Background: a tabletop roller press has a 500 mm long rail on each side, which ties its upright to the base and carries the wheels under a sliding bed.

Measured from the middle of the length, the underside and the outer face:
- Base below: M8 screws at ±70 and ±180 mm, 17 mm in.
- Upright, a plate on the outer face: M10 cap screws at ±55 mm, 62 mm up, their 16 mm heads inside. It pulls up with 4 kN at worst.
- Wheel axles: M10 ends at ±110 and ±198 mm, 52 mm up.
- A turning 20 mm shaft passes through at the middle, 28 mm up. Its bearing's ring reaches to 26 mm from the outer face, and the bearing's foot to 31 mm.
- Bed: its edge passes 32 mm in, from 73 mm up.
- Guide bars are welded on top, 75 mm up, covering 23 to 31 mm in. Stop bars are welded inside near the ends, their tops 71 mm up.

Yearly need: 800. Damp room.

The bearing's ring reaches into the rail's own space, so a closed tube won't do. A channel open to the inside leaves room for it and gives a flange below for the base screws and one above for the guides and stops. I use 75 x 30 x 4 mm in S235, which welds well. Its flanges end 1 mm short of the bearing's foot and 2 mm short of the bed.

It is sawn to 500 mm, drilled and powder coated after welding. Holes are 11 mm for M10 and 9 mm for M8, so the rail can be set to the bed before its screws are tightened. The shaft gets a 24 mm hole, 2 mm clear all round.

The upright's screw heads come within 1 mm of the upper flange, where a rolled channel has its root radius. Spot faces 17 mm across and 0.5 mm deep give them a flat seat. Bending of the lower flange at 4 kN is to be tested.

CAD program (CadQuery, mm):

```python
"""Rail. Channel along x, lying on its web; the lower flange is on y = 0. Its root radii are left off"""

import cadquery as cq

LENGTH = 500
RAIL_Y = 192  # outer face of each rail
RAIL_H, RAIL_W = 75, 30
RAIL_T = 4  # rolled channel, open to the inside
BASE = 50
BASE_Z = 28  # as the feet are set
RAIL_Z = BASE_Z + BASE
RAIL_TOP = RAIL_Z + RAIL_H
RAIL_BOLTS_X, RAIL_BOLT_Y = (-180, -70, 70, 180), RAIL_Y - 17  # from below
SHAFT_HOLE = 24
CLEAR_M8 = 9
CLEAR_M10 = 11
BLOCK_AXIS = 28
LOW_Z = RAIL_Z + BLOCK_AXIS
LOW_D = 90
AXLES_X = (-198, -110, 110, 198)
WHEEL_D = 42
AXLE_Z = LOW_Z + (LOW_D - WHEEL_D) / 2  # set level with the roller's top, within the play of the rail's holes
UP_BOLT_X, UP_BOLT_Z = 55, RAIL_TOP - 13
SPOT_D, SPOT_DEPTH = 17, 0.5  # spot faces cut the channel's root radius away under the bolts' heads
RAIL_SPOTS = [(s * UP_BOLT_X, UP_BOLT_Z - RAIL_Z) for s in (-1, 1)]
RAIL_HOLES = [(x, AXLE_Z - RAIL_Z) for x in AXLES_X]

rail = (
    cq.Workplane("YZ")
    .polyline(
        [
            (0, 0),
            (RAIL_H, 0),
            (RAIL_H, RAIL_W),
            (RAIL_H - RAIL_T, RAIL_W),
            (RAIL_H - RAIL_T, RAIL_T),
            (RAIL_T, RAIL_T),
            (RAIL_T, RAIL_W),
            (0, RAIL_W),
        ]
    )
    .close()
    .extrude(LENGTH / 2, both=True)
)

# through the web, from its inner face
rail = (
    rail.copyWorkplane(cq.Workplane("XY", origin=(0, 0, RAIL_T)))
    .pushPoints(RAIL_HOLES)
    .hole(CLEAR_M10)
    .pushPoints([(0, BLOCK_AXIS)])
    .hole(SHAFT_HOLE)
    .pushPoints(RAIL_SPOTS)
    .cboreHole(CLEAR_M10, SPOT_D, SPOT_DEPTH)
)

# through the lower flange
rail = (
    rail.copyWorkplane(cq.Workplane("XZ"))
    .pushPoints([(x, RAIL_Y - RAIL_BOLT_Y) for x in RAIL_BOLTS_X])
    .hole(CLEAR_M8, RAIL_T)
)

result = rail
```
